- Closes one open slot of an aluminium machine base, so that solder splashes and wire ends don't collect in it.
- The slot is 500 mm long and open at both ends.
- Its section, from the outer face inward: a rebate 11.2 mm wide and 0.8 mm deep, then a mouth 8.2 mm wide whose lips end 2.4 mm below the face. Below them the slot widens to 16.5 mm and is 9 mm deep.
- The strip must not stand above the face, because a board or a hand slides over it.
- It goes in by hand without tools, stays in when the machine is carried, and can be prised out again.
- No load beyond a hand resting on it. Room temperature, flux residue.
- 1,200 a year.

A cover of one section over 500 mm is a profile cut to length. PVC springs enough to snap in and resists flux.

The cap is 11.0 mm wide and 0.8 mm thick. It fills the rebate flush, with 0.1 mm of play on each side.

Two legs reach 4.5 mm down. They measure 8.28 mm across in the 8.2 mm mouth, so they press lightly on its sides and the strip doesn't rattle. Below the lips each leg carries a 0.3 mm barb that hooks under the edge.

The barb slopes both ways. The lower slope guides the leg in. The upper one rises over 0.8 mm, so a firm pull squeezes the legs together and frees the strip. A square barb would have to be torn out.

Cap and legs share one wall of 0.8 mm.

The part in build123d (millimetres):

```python
"""Full strip."""

from build123d import *

SLOT_W = 8.2
SLOT_LIP = 2.4
REBATE_W, REBATE_H = 11.2, 0.8
STRIP_WALL, STRIP_DEPTH, STRIP_PLAY, STRIP_GRIP = REBATE_H, 4.5, 0.1, 0.04
STRIP_BARB, STRIP_RAMP, STRIP_LAND = 0.3, 0.8, 0.2  # the barb slopes both ways, so a strip can be prised out
BASE_L = 500
STRIP_LENGTHS = {"full": BASE_L, "seam": 464, "left": 290, "fixture left": 155, "fixture right": 139, "filler": 76, "column": 140, "short": 86}


def both_sides(half):
    """The outline whose right half is given, rising."""
    return [*half, *[(-x, y) for x, y in reversed(half)]]


def strip_outline():
    leg, cap = SLOT_W / 2 + STRIP_GRIP, REBATE_W / 2 - STRIP_PLAY
    barb = [(leg + STRIP_BARB, -SLOT_LIP - STRIP_RAMP - STRIP_LAND), (leg + STRIP_BARB, -SLOT_LIP - STRIP_RAMP), (leg, -SLOT_LIP)]
    return both_sides([(leg - STRIP_WALL, -STRIP_WALL), (leg - STRIP_WALL, -STRIP_DEPTH), (leg - STRIP_PLAY, -STRIP_DEPTH), *barb, (leg, -REBATE_H), (cap, -REBATE_H), (cap, 0)])


def make_strip(kind):
    with BuildPart() as part:
        with BuildSketch():
            Polygon(*strip_outline(), align=None)
        extrude(amount=STRIP_LENGTHS[kind])
    return part.part


result = [make_strip(kind) for kind in STRIP_LENGTHS if kind == 'full'][0]
```
